- Carries a small magnet on the rear end of a steel motor shaft, so that a sensor can read the shaft's angle.
- Datum: the shaft's end face, 20 mm in diameter. In it are a bore of 8 mm, 4 mm deep, whose mouth is opened to 9.5 mm by a 60° centre, and behind that an M6 thread down to 16 mm.
- Magnet: a disc of 6 mm diameter and 2.5 mm height, magnetised across its diameter. It must run true to the shaft, and steel close to it would weaken and bend its field.
- The sensor's board lies 14 mm from the datum, square to the axis. The magnet's face should stand 2 to 2.5 mm from it.
- Turns at 2000 r/min both ways, at about 105 °C.
- 3,000 a year.

The magnet needs distance from the steel shaft and a holder that does not conduct its field. Aluminium 6061-T6 is non-magnetic, light and quick to turn.

The head is 14 mm in diameter and 11.7 mm long, which leaves 2.3 mm to the board. The magnet sits flush in a 6.1 mm pocket, 2.5 mm deep, so 9.2 mm of aluminium part it from the steel.

A thread alone does not centre well. A pilot of 7.98 mm, 3 mm long, reaches past the centre's cone, fits the 8 mm bore over about 1.4 mm and sets the position, while the head's shoulder sets length and squareness. The M6 thread only pulls the stub in. A relief behind the pilot lets the thread run out, and the stud ends 13 mm deep, short of the thread's end at 16 mm.

Pilot, shoulder and thread are turned in one chucking, so they run true to each other. Two flats, 12 mm apart, take a spanner. Thread locker holds the stub in both directions of rotation.

CAD program (CadQuery, mm):

```python
"""Encoder stub."""

import cadquery as cq

STUB_D, STUB_L, STUB_FLATS, STUB_PILOT_D, STUB_PILOT_L, STUB_THREAD_L = 14, 11.7, 12, 8, 3, 10
TARGET_H = 2.5

STUB_END = STUB_PILOT_L + STUB_THREAD_L
STUB_PROFILE = [(STUB_D / 2, -STUB_L), (STUB_D / 2, 0), (STUB_PILOT_D / 2 - 0.01, 0), (STUB_PILOT_D / 2 - 0.01, STUB_PILOT_L - 0.3), (STUB_PILOT_D / 2 - 0.3, STUB_PILOT_L), (3, STUB_PILOT_L), (3, STUB_END - 0.7), (2.3, STUB_END)]
STUB_RELIEF_D, STUB_RELIEF_W, STUB_FLAT_L, TARGET_POCKET_D = 4.6, 2, 5, 6.1

stub = (
    cq.Workplane("XZ")
    .polyline([(0, -STUB_L), *STUB_PROFILE, (0, STUB_END)])
    .close()
    .revolve(360, (0, 0), (0, 1))
)
relief = (
    cq.Workplane("XY", origin=(0, 0, STUB_PILOT_L))
    .circle(STUB_PILOT_D / 2)
    .circle(STUB_RELIEF_D / 2)
    .extrude(STUB_RELIEF_W)
)
# spanner flats and the magnet's pocket
flats = (
    cq.Workplane("XY", origin=(0, 0, -STUB_L))
    .rarray(STUB_FLATS + STUB_D, 1, 2, 1)
    .rect(STUB_D, STUB_D)
    .extrude(STUB_FLAT_L)
)
pocket = (
    cq.Workplane("XY", origin=(0, 0, -STUB_L))
    .circle(TARGET_POCKET_D / 2)
    .extrude(TARGET_H)
)

result = stub.cut(relief).cut(flats).cut(pocket)
```
